In a robot's wrist, this rod passes the motion of a crank to a rocking frame. Crank and frame each have a pin 18 mm from their own axis; the axes are 88 mm apart, both arms stay parallel and swing 45° either way, and each pin turns in a bush 8 mm outside and 4 mm wide. The frame's pivot sits in a fixed eye of 6.5 mm radius that lies in the same 4 mm thick plane as the rod. The drive's peak torque is 18 N m; 40 are needed a year.

At 45° the lever shrinks to 18 × cos 45° = 12.7 mm, so the peak force is 18/0.0127 = 1.4 kN, in push or pull.

The fixed eye sets the shape. At the end of the swing the rod passes it with its centre line 12.7 mm away. With straight sides and 13 mm of width the two would touch, as 6.5 + 6.5 is more than 12.7. I therefore waist the rod to 9 mm in the middle with long 400 mm arcs, which leaves about 0.5 mm.

I cut it from 4 mm 7075-T6 plate by laser and ream the two holes for the bushes. Beside a bush 2 × 2.5 × 4 = 20 mm² remains, so the stress is about 70 MPa. In push, the waist alone would buckle at π² × 71,000 × 48/88² = 4.3 kN, three times the load.

CAD program (build123d, mm):

```python
"""Wrist link."""

import math
from build123d import *

ADD = Mode.ADD
CUT = Mode.SUBTRACT


def across(axis, level=0):
    """The sketch plane at a level along an axis, or along a plane's normal."""
    if isinstance(axis, Plane):
        return axis.offset(level)
    return {"x": Plane.YZ.offset(level), "y": Plane.XZ.offset(-level), "z": Plane.XY.offset(level)}[axis]


def polar(radius, angle):
    return radius * math.cos(math.radians(angle)), radius * math.sin(math.radians(angle))


def lobes(*circles):
    """A sketch wrapped round circles (u, v, radius), given anticlockwise; radius 0 is a corner."""
    spans = []
    for (u, v, r), (p, q, s) in zip(circles, circles[1:] + circles[:1]):
        out = math.degrees(math.atan2(q - v, p - u) - math.acos((r - s) / math.hypot(p - u, q - v)))
        spans.append((Vector(u, v) + Vector(polar(r, out)), Vector(p, q) + Vector(polar(s, out))))
    with BuildSketch(mode=Mode.PRIVATE) as sketch:
        with BuildLine():
            for (a, b), (c, _) in zip(spans, spans[1:] + spans[:1]):
                Line(a, b)
                if (c - b).length > 0.001:
                    TangentArc(b, c, tangent=b - a)
        make_face()
    return sketch.sketch


def pad(axis, a, b, sketch, mode=ADD):
    """The sketch extruded from level a to level b."""
    start, end = across(axis, a), across(axis, b)
    extrude(start * sketch, abs(b - a), dir=(end.origin - start.origin).normalized(), mode=mode)


def rounds(axis, a, b, d, spots=((0, 0),), mode=ADD):
    with BuildSketch(mode=Mode.PRIVATE) as sketch:
        with Locations(*(tuple(s[:2]) for s in spots)):
            Circle(d / 2)
    pad(axis, a, b, sketch.sketch, mode)


def holes(axis, a, b, d, spots=((0, 0),)):
    rounds(axis, a, b, d, spots, CUT)


PITCH_DRIVE = 88
WRIST_BUSH = 8
TINE = 4

with BuildPart() as link:
    pad("z", 0, TINE, lobes((0, 0, 6.5), (PITCH_DRIVE / 2, -404.5, -400), (PITCH_DRIVE, 0, 6.5), (PITCH_DRIVE / 2, 404.5, -400)))
    holes("z", 0, TINE, WRIST_BUSH, [(0, 0), (PITCH_DRIVE, 0)])

result = link.part
```
